- Cools two chips on a server card without moving parts.
- Datum: x back from the board's front edge, y up from the edge contacts' tips, z from the board's top.
- Chip A: 12 W, 35 mm square, top z 3.0, centre (115.5, 61). Chip B: 4 W, 19 mm square, top z 2.1, centre (67, 69). Soft pads fill the gaps.
- Spacers hold the underside at z 4.0, at four pins of 3 mm: (53.3, 18.2), (143, 18.2), (53.3, 90.5), (137, 76).
- Round each pin a 5.3 mm spring presses down with 13.6 N. It needs 5.6 mm below the pin's head, whose underside is at z 12.6; heads are 6.4 mm wide.
- Room: x 46.5 to 149, y 12.75 to 111, z up to 14.47.
- Air: 2.5 m/s towards -x, up to 55 °C.
- Mass up to 110 g; 2,000 a year.

The mass limit rules out copper: this shape holds 34.5 cm³, which is 93 g in aluminium and 307 g in copper. I use 6063-T6, extruded with long fins, sawn, then milled to part the fins and give them their outline. That avoids a forging tool, which 2,000 a year would hardly repay. Black anodising finishes it.

The base is 99.4 x 85.6 x 3 mm and covers both chips. Its top is at z 7.0, which leaves the springs their 5.6 mm. Fins 7 mm high end at z 14.0.

The fins are lenses, 8.3 mm long, 1.2 mm thick in the middle and 0.4 mm at the tips, lying along the air stream. A grid of 10 by 18 loses 12 at the pins, so 168 remain. With about 0.029 m² and an assumed 40 W/m²K, 16 W warms the sink by 16/(0.029 x 40) = 14 °C, to be tested.

The pin holes are 3.8 mm, so the pins needn't line up exactly.

CAD program (CadQuery, mm):

```python
"""Heat sink. Its origin is the middle of its underside, which lies at SINK_AT and z 4.0 in the brief's datum."""

import cadquery as cq

SINK_AT = (96.4, 56.5)
SINK_L = 99.4
SINK_W = 85.6
BASE_T = 3
SINK_R = 1
COLUMNS, ROWS, COLUMN_PITCH, ROW_PITCH = 10, 18, 9.8, 4.9
FIN_L, FIN_T, FIN_TIP, FIN_H = 8.3, 1.2, 0.4, 7
CLEARED = [((0, 1), (0, 1)), ((9,), (0, 1)), ((0,), (15, 16)), ((8, 9), (12, 13))]  # columns, rows
COLUMN_XS = [(k - (COLUMNS - 1) / 2) * COLUMN_PITCH for k in range(COLUMNS)]
ROW_YS = [(k - (ROWS - 1) / 2) * ROW_PITCH for k in range(ROWS)]
FINS = [(x, y) for i, x in enumerate(COLUMN_XS) for j, y in enumerate(ROW_YS)
        if not any(i in columns and j in rows for columns, rows in CLEARED)]
PINS = [(53.3, 18.2), (143, 18.2), (53.3, 90.5), (137, 76)]
SINK_HOLE = 3.8
SINK_HOLES = [(x - SINK_AT[0], y - SINK_AT[1]) for x, y in PINS]

lens = (
    cq.Workplane("XY", origin=(0, 0, BASE_T))
    .moveTo(-FIN_L / 2, -FIN_TIP / 2)
    .threePointArc((0, -FIN_T / 2), (FIN_L / 2, -FIN_TIP / 2))
    .lineTo(FIN_L / 2, FIN_TIP / 2)
    .threePointArc((0, FIN_T / 2), (-FIN_L / 2, FIN_TIP / 2))
    .close()
    .extrude(FIN_H)
)
fins = cq.Workplane("XY").pushPoints(FINS).eachpoint(lens.val())

sink = (
    cq.Workplane("XY")
    .box(SINK_L, SINK_W, BASE_T, centered=(True, True, False))
    .edges("|Z")
    .fillet(SINK_R)
    .faces(">Z")
    .workplane(origin=(0, 0, BASE_T))
    .pushPoints(SINK_HOLES)
    .hole(SINK_HOLE)
    .union(fins)
)

result = sink
```
